- Carries thrust from an air piston to a tool, and keeps the tool's angle.
- Datum: the shoulder behind the tool thread, z toward the piston.
- Tool: M10 x 1.25, 22 mm long, ahead of z = 0; a 10 mm spanner holds the rod beside it.
- Runs in a 12 mm bush and a lip seal, 100 mm of stroke at 1 m/s.
- A clamped sleeve bears on a shoulder at z = 160; its floor has a 10.2 mm hole.
- Piston from z = 163 to 183.5: bore 10 mm, then a slot 8 mm wide in the last 6.5 mm.
- Behind it an M8 x 1 nut, threaded 16 mm deep, clamps with 7 kN.
- Loads: 801 N thrust; 29 N sideways at the tip, 143 mm ahead of the bush; 0.8 N m of torque.
- 6,000 a year, in workshop air.

Bush and seal want a hard, smooth 12 mm f8 surface. Stainless 420 bar is sold quenched, tempered and ground to that size, so the running length stays as bought. Only the ends are turned and the flats milled.

Sideways load bends the rod to 29 x 143/170 = 24 MPa. Thrust adds 801/113 = 7 MPa.

At the piston end the bar steps down to 9.97 mm at z = 160. The step leaves a ring for the sleeve to bear on. Two flats, 7.97 mm apart and 6 mm long, fit the piston's slot and fix its angle. The next step is at z = 183, 0.5 mm inside the piston, so the nut clamps the piston before it could meet the rod.

The M8 x 1 stud is 13 mm long with a 6.6 mm neck, where the clamp gives 7,000/34.2 = 205 MPa. In front, a neck of 8.2 mm lets the tool thread run right to its shoulder, and spanner flats 10 mm across follow for 6 mm.

The part in CadQuery (millimetres):

```python
"""Rod."""

import cadquery as cq

STROKE = 100
OVER_STROKE = 0.5  # the stroke is held to +1.5/-0, so no cylinder may fall short of it
LENGTH = 94 + STROKE
CAP_L = 30
BARREL_L = LENGTH - 2 * CAP_L
SPIGOT_L = 5
INNER_Z = CAP_L + SPIGOT_L
BUFFER_T = 1.5
PISTON_L = BARREL_L - 2 * (SPIGOT_L + BUFFER_T) - STROKE - OVER_STROKE
STUB_D, STUB_FIT = 10, 0.03
KEY_AF = 8
KEY_L = 6
SLEEVE_FLOOR = 3
STUD_THREAD = 8
STUD_L = 13
STUD_NECK_D = 6.6
STUD_NECK_L = 2.5
STUD_CHAMFER = 1
CLAMP_EDGE = 0.15
ROD_D, ROD_FIT = 12, 0.03  # piston-rod bar, sold quenched and tempered, and ground and polished to 12 f8
ROD_OUT = 26  # shoulder to the front face with the rod in, as ISO 15552
ROD_THREAD = 10
ROD_THREAD_L = 22
ROD_NECK_D, ROD_NECK_L, ROD_TIP_CHAMFER, ROD_CHAMFER = 8.2, 2.5, 1.2, 0.5
FLATS_AF, FLATS_L, FLATS_R = 10, 6, 3
PISTON_Z = ROD_OUT + LENGTH - INNER_Z - BUFFER_T - PISTON_L
STUB_Z = PISTON_Z - SLEEVE_FLOOR
CLAMP_CLEAR = 0.5  # the nut clamps the piston before it meets the rod's step
STUD_Z = PISTON_Z + PISTON_L - CLAMP_CLEAR
KEY_Z = STUD_Z - KEY_L

r, stub, end = (ROD_D - ROD_FIT) / 2, (STUB_D - STUB_FIT) / 2, STUD_Z + STUD_L
rod = (
    cq.Workplane("XZ")
    .polyline([
        (0, -ROD_THREAD_L), (ROD_THREAD / 2 - ROD_TIP_CHAMFER, -ROD_THREAD_L), (ROD_THREAD / 2, ROD_TIP_CHAMFER - ROD_THREAD_L), (ROD_THREAD / 2, -ROD_NECK_L),
        (ROD_NECK_D / 2, -ROD_NECK_L), (ROD_NECK_D / 2, 0), (r - ROD_CHAMFER, 0), (r, ROD_CHAMFER), (r, STUB_Z - CLAMP_EDGE), (r - CLAMP_EDGE, STUB_Z),
        (stub, STUB_Z), (stub, STUD_Z - ROD_CHAMFER), (stub - ROD_CHAMFER, STUD_Z), (STUD_NECK_D / 2, STUD_Z), (STUD_NECK_D / 2, STUD_Z + STUD_NECK_L),
        (STUD_THREAD / 2, STUD_Z + STUD_NECK_L), (STUD_THREAD / 2, end - STUD_CHAMFER), (STUD_THREAD / 2 - STUD_CHAMFER, end), (0, end)])
    .close()
    .revolve(360, (0, 0, 0), (0, 1, 0))
)
for across, start, stop in ((FLATS_AF, 0, FLATS_L), (KEY_AF - STUB_FIT, KEY_Z, STUD_Z)):  # spanner flats, and the flats that key the piston
    flats = (
        cq.Workplane("XZ", origin=(0, 0, (start + stop) / 2))
        .rarray(across + ROD_D, 1, 2, 1)
        .box(ROD_D, stop - start + 2 * FLATS_R, 2 * ROD_D)
        .edges("|Y")
        .fillet(FLATS_R)
    )
    rod = rod.cut(flats)

result = rod
```
